This floor plate carries a measuring machine limited to 250 kg and keeps its rails straight while about 75 kg rolls along y. From its middle (x right, y back) its top takes four 15 mm rails with M4 screws at 60 pitch, at x −575 and 275 from y −555 to 685, and at x −345 and 45 from −575 to 315; a 128 mm drive unit at x 385 from y −640 to 690, with M6 pairs 30 apart every 250 from y −385; a rear bar at y 675; a stop box at 580, −602; and a control box whose screws centre on 587, 290. Rail stops, each on two M5 screws 21 apart, stand in line with the inner rails at y −608 and 348. The cables need clips on M4 screws, 15 mm holes at x 363 and 407, y −684, and 24 mm holes under the control box at x 563, y 150 and 190. Underneath come frame bars along x −575, −150, 275, 590 and y ±580, castor pads at ±585, ±650, and M12 feet at x −627 and 543, y ±650 and 0; 30 plates a year.

The neighbours spread over nearly 1,300 × 1,400 mm, so that is the plate. In 15 mm aluminium it weighs 1.3 × 1.4 × 0.015 × 2,700 = 74 kg. Steel would weigh 214 kg and use up most of the machine's allowance.

I cut it by laser, then mill a bed 2 mm deep for each rail and for the drive unit in one set-up, so that they come out parallel. Each bed is 5 mm wider than what lies in it. Its right flank is the datum, and the rail is pushed against it. The rail beds run 9 mm past each end, so their rounded corners stay clear of the rail.

Two frame bars lie right under the outer rails. Their countersunk screws sit flush with the bed there, and flush with the top elsewhere. The corner feet pass through 13.5 mm holes, so they can screw up for rolling. The two middle feet have M12 threads in the plate itself.

The model, in build123d:

```python
"""Base plate."""

from build123d import *

CLEARANCE = {3: 3.4, 4: 4.5, 5: 5.5, 6: 6.6, 8: 9.0, 12: 13.5}
COUNTERSINK = {3: 6.8, 4: 9.0, 5: 11.2, 6: 13.5}
LEAD_IN = 0.5  # chamfer at bores and shaft ends
RAIL_W = 15
RAIL_PITCH = 60
BUFFER_L = 25
BED_DEPTH, BED_SPARE, BED_CORNER = 2, 5, 9  # milled bed of a rail or unit, which is pushed against one flank and stands off the other
CLIP_EAR = 17
BASE_W, BASE_D, BASE_T, BASE_Z = 1300, 1400, 15, 100
BED_Z = BASE_Z - BED_DEPTH
MID_X = -150  # centre line of gantry and table
LEG_SPAN = 850
LEG_XS = (MID_X - LEG_SPAN / 2, MID_X + LEG_SPAN / 2)
FRAME_Y = 580
RUNNER_XS = (LEG_XS[0], MID_X, LEG_XS[1], 590)
CROSS_SCREWS = [(x, s * FRAME_Y) for s in (-1, 1) for x in (-510, -240, 150, 510)]
RUNNER_SCREWS = [(x, y) for x in RUNNER_XS for y in (-385, 35, 455)]
PAD_X = 585
PAD_Y = 650
PAD_CASTER, PAD_FOOT, CASTER_HOLES = 25, -42, 46
PAD_SCREWS = [(-50, s * 36) for s in (-1, 1)]
CASTER_SCREWS = [(PAD_CASTER + u * CASTER_HOLES / 2, v * CASTER_HOLES / 2) for u in (-1, 1) for v in (-1, 1)]
CORNERS = [(u, v) for u in (-1, 1) for v in (-1, 1)]
MIDDLE_FEET = [(s * PAD_X + PAD_FOOT, 0) for s in (-1, 1)]  # halfway between the corner feet; they are screwed down until the gantry rails lie straight
REAR_BAR_Y = 675
REAR_BAR_SCREWS = (-330, 0, 330)
GANTRY_RAIL_L, GANTRY_RAIL_Y = 1240, -555
TABLE_RAIL_L, TABLE_RAIL_Y, TABLE_RAIL_XS = 890, -575, (MID_X - 195, MID_X + 195)
RAIL_STOP = (36, 16, 24)
RAIL_STOP_HOLES = 21
RAIL_STOP_YS = (TABLE_RAIL_Y - BUFFER_L - RAIL_STOP[1] / 2, TABLE_RAIL_Y + TABLE_RAIL_L + BUFFER_L + RAIL_STOP[1] / 2)
STOP_AT = (580, -602)
STOP_BOX = 76
STOP_HOLES = 58
STOP_INLET = (-STOP_BOX / 2, -18, 9)
STOP_CABLE_X, STOP_CABLE_YS = 465, (STOP_AT[1] + STOP_INLET[1], 45)  # it runs in from the stop box, back along the Y unit, and out to the control box
STOP_CLIP_XS, STOP_CLIP_YS = (492, 550), (-585, -230, -40)
UNDER_CLIP_YS = (-300, 0)  # for the Y cables under the base
BASE_GROMMET_HOLE, BASE_GLAND_HOLE = 15, 24
UNIT_W = 128
CAP_T = 15
GLAND_Y = 22
MOUNT_Y, MOUNT_XS = 15, {"Y": range(240, 1241, 250), "X": range(230, 1091, 215)}
Y_UNIT_AT = (385, -625, BED_Z)
BOX_AT = (518, 90, BASE_Z)
BOX_D = 400
BOX_NUTS = [(x, z) for x in (11, BOX_D - 11) for z in (22, 116)]
BOX_INLETS = [(60, 45), (100, 45)]  # in the bottom, for the Y cables
UP = (0, 0, 1)
RIGHT = (1, 0, 0)
BACK = (0, 1, 0)
BELOW = (Align.CENTER, Align.CENTER, Align.MAX)


def on(x, y, z, way=UP, across=None):
    """A place whose z axis points along way, and its x axis along across."""
    return Location(Plane((x, y, z), x_dir=across or (BACK if way[0] else RIGHT), z_dir=way))


def square(size, x=0, y=0):
    return [(x + u * size / 2, y + v * size / 2) for u, v in CORNERS]


def rail_holes(length):
    count = int((length - RAIL_W) // RAIL_PITCH)
    return [(length - count * RAIL_PITCH) / 2 + k * RAIL_PITCH for k in range(count + 1)]


def spots(points, z, way=UP):
    """Places at these x, y on the face at z."""
    return [on(x, y, z, way) for x, y in points]


def holes(places, d, depth):
    with Locations(*places):
        Cylinder(d / 2, depth, align=BELOW, mode=Mode.SUBTRACT)


def mouths(places, d, chamfer=LEAD_IN):
    with Locations(*places):
        Cone(d / 2, d / 2 + chamfer, chamfer, align=BELOW, mode=Mode.SUBTRACT)


def countersinks(places, m, through):
    holes(places, CLEARANCE[m], through)
    mouths(places, CLEARANCE[m], (COUNTERSINK[m] - CLEARANCE[m]) / 2)


GANTRY_RAIL_SCREWS = [(x, GANTRY_RAIL_Y + s) for x in LEG_XS for s in rail_holes(GANTRY_RAIL_L)]
TABLE_RAIL_SCREWS = [(x, TABLE_RAIL_Y + s) for x in TABLE_RAIL_XS for s in rail_holes(TABLE_RAIL_L)]
RAIL_STOP_SCREWS = [(x + s * RAIL_STOP_HOLES / 2, y) for x in TABLE_RAIL_XS for y in RAIL_STOP_YS for s in (-1, 1)]
STOP_CLIP_SCREWS = [(STOP_CABLE_X + CLIP_EAR, y) for y in STOP_CLIP_YS]
STOP_CROSS_CLIP_SCREWS = [(x, y - CLIP_EAR) for x, y in zip(STOP_CLIP_XS, STOP_CABLE_YS)]
BOX_SCREWS = [(BOX_AT[0] + z, BOX_AT[1] + x) for x, z in BOX_NUTS]
Y_CABLE_HOLES = [(Y_UNIT_AT[0] + s * GLAND_Y, -684) for s in (1, -1)]
UNDER_CLIP_SCREWS = [(x + CLIP_EAR, y) for x, _ in Y_CABLE_HOLES for y in UNDER_CLIP_YS]
BOX_CABLE_HOLES = [(BOX_AT[0] + z, BOX_AT[1] + x) for x, z in BOX_INLETS]
BEDS = {  # middle, front end, width and length of what lies in each; the unit's length is taken to the plate's rear edge, where its bed runs out
    "left gantry rail": (LEG_XS[0], GANTRY_RAIL_Y, RAIL_W, GANTRY_RAIL_L),
    "left table rail": (TABLE_RAIL_XS[0], TABLE_RAIL_Y, RAIL_W, TABLE_RAIL_L),
    "right table rail": (TABLE_RAIL_XS[1], TABLE_RAIL_Y, RAIL_W, TABLE_RAIL_L),
    "right gantry rail": (LEG_XS[1], GANTRY_RAIL_Y, RAIL_W, GANTRY_RAIL_L),
    "Y unit": (Y_UNIT_AT[0], Y_UNIT_AT[1] - CAP_T, UNIT_W, BASE_D / 2 - Y_UNIT_AT[1] + CAP_T),
}


def bed(x, y, width, length):
    """Outline of a bed in the base plate; its right flank is the datum."""
    with BuildSketch(Plane.XY.offset(BASE_T)) as sketch:
        with Locations((x - BED_SPARE / 2, y + length / 2)):
            RectangleRounded(width + BED_SPARE, length + 2 * BED_CORNER, BED_CORNER)
    return sketch.sketch


def at_corners(points):
    """These points of a caster pad, at all four corners of the base; each has its foot to the left."""
    return [(u * PAD_X + x, v * PAD_Y + y) for u, v in CORNERS for x, y in points]


def frame_screws(top):
    """Their heads are flush with the plate's top, or with the bed of the rail that covers them."""
    return [on(x, y, top - BED_DEPTH if x in LEG_XS else top) for x, y in CROSS_SCREWS + RUNNER_SCREWS]


with BuildPart() as part:
    with BuildSketch():
        RectangleRounded(BASE_W, BASE_D, 5)
    extrude(amount=BASE_T)
    for sizes in BEDS.values():
        extrude(bed(*sizes), -BED_DEPTH, mode=Mode.SUBTRACT)
    clip_screws = STOP_CLIP_SCREWS + STOP_CROSS_CLIP_SCREWS + UNDER_CLIP_SCREWS
    holes(spots(GANTRY_RAIL_SCREWS + TABLE_RAIL_SCREWS + clip_screws + square(STOP_HOLES, *STOP_AT), BASE_T), 4, BASE_T)
    holes(spots(RAIL_STOP_SCREWS, BASE_T), 5, BASE_T)
    unit_screws = [(Y_UNIT_AT[0] + s * MOUNT_Y, Y_UNIT_AT[1] + x) for x in MOUNT_XS["Y"] for s in (-1, 1)]
    bar_screws = [(MID_X + x, REAR_BAR_Y) for x in REAR_BAR_SCREWS]
    holes(spots(unit_screws + bar_screws + at_corners(PAD_SCREWS + CASTER_SCREWS), BASE_T), 6, BASE_T)
    countersinks(frame_screws(BASE_T), 6, BASE_T)
    holes(spots(BOX_SCREWS, BASE_T), CLEARANCE[5], BASE_T)
    holes(spots(at_corners([(PAD_FOOT, 0)]), BASE_T), CLEARANCE[12], BASE_T)  # the feet screw up into these for rolling
    holes(spots(MIDDLE_FEET, BASE_T), 12, BASE_T)
    holes(spots(Y_CABLE_HOLES, BASE_T), BASE_GROMMET_HOLE, BASE_T)
    holes(spots(BOX_CABLE_HOLES, BASE_T), BASE_GLAND_HOLE, BASE_T)

result = part.part
```
